- Purpose: hold a lead screw's nut above a gear, while a cable leaves the gear's centre underneath.
- Datum: the gear's top face, z = 0, on the screw's axis.
- Gear: four M4 threads on a 48 mm square.
- A sealed plug, 29.9 mm across, stands 1.5 mm proud and must be kept down.
- On it sits an elbow, 18 mm across, up to z = 14.5. Its 10.5 mm branch leaves toward +y at z = 8.5.
- Nut: flange seat at z = 38, four M3 screws on an 8 mm radius, body 10.2 mm, reaching 10 mm down.
- The 8 mm screw's tip comes down to z = 15.
- An anode's edge is at y = -34.
- Load: 430 N along the axis, 1,300 N peak.
- Sea water. Make 60 yearly.

Nut and cable both want the axis, so the cap is a tower with a tunnel under it. I mill it from 6061-T6: flange, plug seat and tunnel from below, the tower from above. It is anodised against the sea.

The tunnel is 21 mm round the elbow and 13 mm wide toward +y, and 16 mm high, which clears the elbow by 1.25 mm or more. It leaves a 4.5 mm wall in the 30 mm tower. At that level about 300 mm² carries 1,300 N, or 4 MPa on average. The slot puts the section's centroid 2.5 mm off the axis, which makes it 7 MPa at the slot's edges, so I need no thicker tower.

The weakest place is the tower's foot. The plug's seat is as wide as the tower, so only 3.4 mm of height joins tower and flange, along 81 mm of arc. When the nut pulls away from the gear, the screws hold the flange 19 mm outside the tower: 1,300 N x 19 mm / (81 x 3.4² / 6 mm³) is about 160 MPa, against a yield of 240 MPa. It holds, with a factor of 1.5 at the peak; 430 N gives about 52 MPa.

A 10.4 mm bore takes the nut's body and lets the screw's tip run down. The plug's seat is 1.6 mm deep over a flange that stands 1.5 mm proud: it traps the plug without clamping it. The flange is 66 mm square and 5 mm thick, with its edge 1 mm short of the anode.

The model, in build123d:

```python
"""Hub cap. The gear's top face, z = 0 in the brief, lies at z = 129 here."""

import math
from build123d import *

PITCH = {3: 0.5, 4: 0.7, 5: 0.8, 6: 1, 8: 1.25, 10: 1}
CLEAR = {3: 3.4, 4: 4.5, 5: 5.5, 6: 6.6, 10: 10.2}
GEAR_TOP = 129
HUB_PILOT = 30
HUB_TOP = 130.5
HUB_CAP_W, HUB_CAP_T, HUB_CAP_SCREWS, TOWER_D, TOWER_TOP, TUNNEL_TOP = 66, 5, 48, 30, 167, 145
NUT_SCREW_R = 8
UP = (Align.CENTER, Align.CENTER, Align.MIN)


def level(z):
    return Plane.XY.offset(z)


def polar(r, degrees):
    return r * math.cos(math.radians(degrees)), r * math.sin(math.radians(degrees))


def circle_of(r, count, start=0):
    return [polar(r, start + k * 360 / count) for k in range(count)]


def four(across, along, y=0):
    return [(i * across / 2, y + j * along / 2) for j in (1, -1) for i in (-1, 1)]


def post(d, z0, z1, mode=Mode.ADD):
    with Locations((0, 0, min(z0, z1))):
        Cylinder(d / 2, abs(z1 - z0), align=UP, mode=mode)


def bore(d, z0, z1):
    post(d, z0, z1, Mode.SUBTRACT)


def tapped(d, mouth, end):
    """A blind thread, with two pitches of core hole under it."""
    bore(d, mouth, end)
    bore(d - PITCH[d], end, end + math.copysign(2 * PITCH[d], end - mouth))


with BuildPart() as cap:
    with BuildSketch(level(GEAR_TOP)):
        RectangleRounded(HUB_CAP_W, HUB_CAP_W, 13)
    extrude(amount=HUB_CAP_T)
    post(TOWER_D, GEAR_TOP, TOWER_TOP)
    with BuildSketch(level(GEAR_TOP)):  # room for the elbow and its cable
        Circle(10.5)
        Rectangle(13, HUB_CAP_W, align=(Align.CENTER, Align.MIN))
    extrude(amount=TUNNEL_TOP - GEAR_TOP, mode=Mode.SUBTRACT)
    bore(HUB_PILOT, GEAR_TOP, HUB_TOP + 0.1)
    bore(10.4, GEAR_TOP, TOWER_TOP)
    with Locations(*circle_of(NUT_SCREW_R, 4, 45)):
        tapped(3, TOWER_TOP, TOWER_TOP - 8)
    with Locations(*four(HUB_CAP_SCREWS, HUB_CAP_SCREWS)):
        bore(CLEAR[4], GEAR_TOP, GEAR_TOP + HUB_CAP_T)

result = cap.part
```
